At the end of a swing, a steel ring's tail is caught between two soft buffers. You design the piece that sits on the tail and carries both.

Datum: the tail's flat face, at the point midway between the buffers. The tail is 16 mm wide and 8 mm thick there, with two countersunk holes for M5 screws, 9.5 mm to each side of the datum along its length. The buffers point away from each other across the tail, their axis 10 mm above the face. Each is 50 mm long with an M8 stud of 10 mm, and must stand squeezed by 1 mm against a yoke whose arms are 120 mm apart inside.

The worst blow is 2.1 kN along a buffer's axis. Two per machine, 240 a year.

The width comes from the yoke: 120 less two buffers squeezed to 49 leaves 22 mm. One M8 thread right through takes both studs, which use 20 of those 22 mm.

The two M5 screws should not take 2.1 kN in shear. The block therefore sits astride the tail: a slot 16.4 mm wide and 4 mm deep leaves a lip 2.8 mm thick along each flank. Over the block's 34 mm a lip bends with roughly 95 MPa, which suits 6061-T6. What remains for the screws is tilting: 2.1 kN about 12 mm above the lips makes 25 N m. Over the tail's half width of 8 mm that is some 1.6 kN in each.

Above the tail the block is 20 mm high, which puts the buffers' axis at its middle. It is milled from a block, and the buffers' thread is tapped in a jig.

The part in CadQuery (millimetres):

```python
"""Buffer block. It sits astride the tail's end; a buffer is screwed into each side."""

from math import radians, tan
import cadquery as cq

PITCH = {5: 0.8}
RING_PLAY = 0.2
TAIL_END = 16
BUFFER_STUD = 8
BUFFER_BLOCK, BLOCK_LIP, BLOCK_SCREWS = (34, 22, 20), 4, 9.5
SIDES = (1, -1)


def core(m, depth):
    """Diameter and full depth of the drill that opens a hole."""
    return round((m - PITCH[m]) * 20) / 20, depth + round(2.5 * PITCH[m] + 0.4)


def tapped(m, depth):
    """A blind tapped hole, upwards from the origin, with the drill's point at its end."""
    d, full = core(m, depth)
    return (
        cq.Workplane("XZ")
        .polyline([
            (0, 0),
            (m / 2, 0),
            (m / 2, depth),
            (d / 2, depth),
            (d / 2, full),
            (0, full + d / 2 / tan(radians(59))),
        ])
        .close()
        .revolve(360, (0, 0), (0, 1))
    )


block_slot = cq.Workplane("XY").box(
    2 * BUFFER_BLOCK[0], TAIL_END + 2 * RING_PLAY, BLOCK_LIP, centered=(True, True, False)
).translate((0, 0, -BLOCK_LIP))

stud_hole = (
    cq.Workplane("XZ", origin=(0, 0, BUFFER_BLOCK[2] / 2))
    .circle(BUFFER_STUD / 2)
    .extrude(BUFFER_BLOCK[1] / 2, both=True)
)

block = (
    cq.Workplane("XY", origin=(0, 0, -BLOCK_LIP))
    .rect(*BUFFER_BLOCK[:2])
    .extrude(BLOCK_LIP + BUFFER_BLOCK[2])
    .cut(block_slot)
    .cut(stud_hole)
)
for k in SIDES:
    block = block.cut(tapped(5, 10).translate((k * BLOCK_SCREWS, 0, 0)))

result = block
```
